- Carries the left sprocket's hub reducer on a crawler's track frame.
- Datum: the sprocket's axis, at the plate's inboard face; "ahead" is towards the idler.
- Reducer: 180 mm flange, 100 mm pilot, six M12 on a 156 mm circle, one straight up. Its seat lies 18 mm outboard and must be true in the finished frame.
- The frame's wall covers the inboard face from 178 mm ahead onwards; its inside bend starts 38 mm above the axis.
- A cross rib's face stands 320.5 mm ahead. A bulkhead, 148 to 168 mm ahead, braces the outboard face.
- A hood rim stands on the inboard face, its top 60 mm up.
- Keep clear of a 70 mm roller collar, centred 152 mm ahead and 75 mm down.
- Load: 13.7 kN forward, 61 mm outboard of the seat; 551 N m of torque.
- 100 a year.

The pull acts well outboard of the plate, so bending sets the thickness. I laser-cut it from 20 mm S355, which welds well. Once it is welded in, 2 mm comes off the seat, and the pilot and the six 13.5 mm holes are cut in the same set-up. Welding can't then tilt the reducer.

Round the axis the plate is a disc of 92 mm radius, just larger than the reducer's flange. A neck, from 32 mm below the axis to 38 above, runs forward to the rib. Its top stays under the wall's bend and its underside clears the roller's collar by 8 mm. Behind the wall's end the plate rises to 60 mm, level with the rim.

Two 9 mm holes are for clamping the bare plate; once it is welded in, the frame's wall covers the front one. The rear one, 140 mm ahead, marks the weakest section between reducer and bulkhead: 13.7 kN × 69 mm on 83 × 20 mm gives 171 MPa. The direct pull, 15 mm below the section's middle, adds 16 and the torque 21, so the lower edge sees about 210 MPa, against a yield of 345.

CAD program (CadQuery, mm):

```python
"""Left motor plate."""

import cadquery as cq

LEFT = -1
PITCH = 72
LINKS = 28
TEETH = 12
WHEELBASE = (LINKS - TEETH) * PITCH / 2
SPROCKET_Y = WHEELBASE / 2
FRAME_BACK = 110
THICK_T = 20
RIB_Y = -36.5
RIB_T = 8
RIM_TOP = 60
PLATE_FRONT = RIB_Y + RIB_T / 2  # the plate runs forward to the cross rib's face
PLATE_R, PLATE_NECK, PLATE_STEP, PLATE_CORNER = 92, (-32, 38), 22, 8
CLAMP_HOLE, CLAMP_AT = 9, (-140, -290)  # for clamping the bare plate, before it is welded in
PILOT_D, FACING_D, FACING, MOUNT_PCD, MOUNT_SCREWS = 100, 188, 2, 156, 6  # the track drive's seat
LEAD_IN = 1
CLEAR = {6: 6.6, 8: 9, 10: 11, 12: 13.5}


def motor_plate_blank(side):
    """Seen from outboard, about the sprocket's axis."""
    front, back, (low, high) = PLATE_FRONT - SPROCKET_Y, FRAME_BACK - SPROCKET_Y, PLATE_NECK
    points = [(front, low), (back + 2 * PLATE_STEP, low), (-PLATE_R, -RIM_TOP), (0, -RIM_TOP), (0, RIM_TOP),
              (back + PLATE_STEP, RIM_TOP), (back, high), (front, high)]
    arm = cq.Workplane("XY").polyline([(side * x, y) for x, y in points]).close().extrude(THICK_T)
    return (
        cq.Workplane("XY")
        .circle(PLATE_R)
        .extrude(THICK_T)
        .union(arm)
        .edges("|Z")
        .filter(lambda e: abs(e.Center().x) < abs(back) - PLATE_STEP / 2)  # all but the neck's top and the front
        .fillet(PLATE_CORNER)
    )


side = LEFT

plate = (
    motor_plate_blank(side)
    .faces(">Z")
    .workplane(origin=(0, 0, THICK_T))
    .cboreHole(PILOT_D, FACING_D, FACING)
    .faces(">Z")
    .workplane(origin=(0, 0, THICK_T))
    .polarArray(MOUNT_PCD / 2, 90, 360, MOUNT_SCREWS)
    .hole(CLEAR[12])
    .faces(">Z")
    .workplane(origin=(0, 0, THICK_T))
    .pushPoints([(side * x, 0) for x in CLAMP_AT])
    .hole(CLAMP_HOLE)
)

# the pilot's mouth, on the floor of the facing
result = plate.edges(cq.selectors.NearestToPointSelector((0, 0, THICK_T - FACING))).chamfer(LEAD_IN / 2)
```
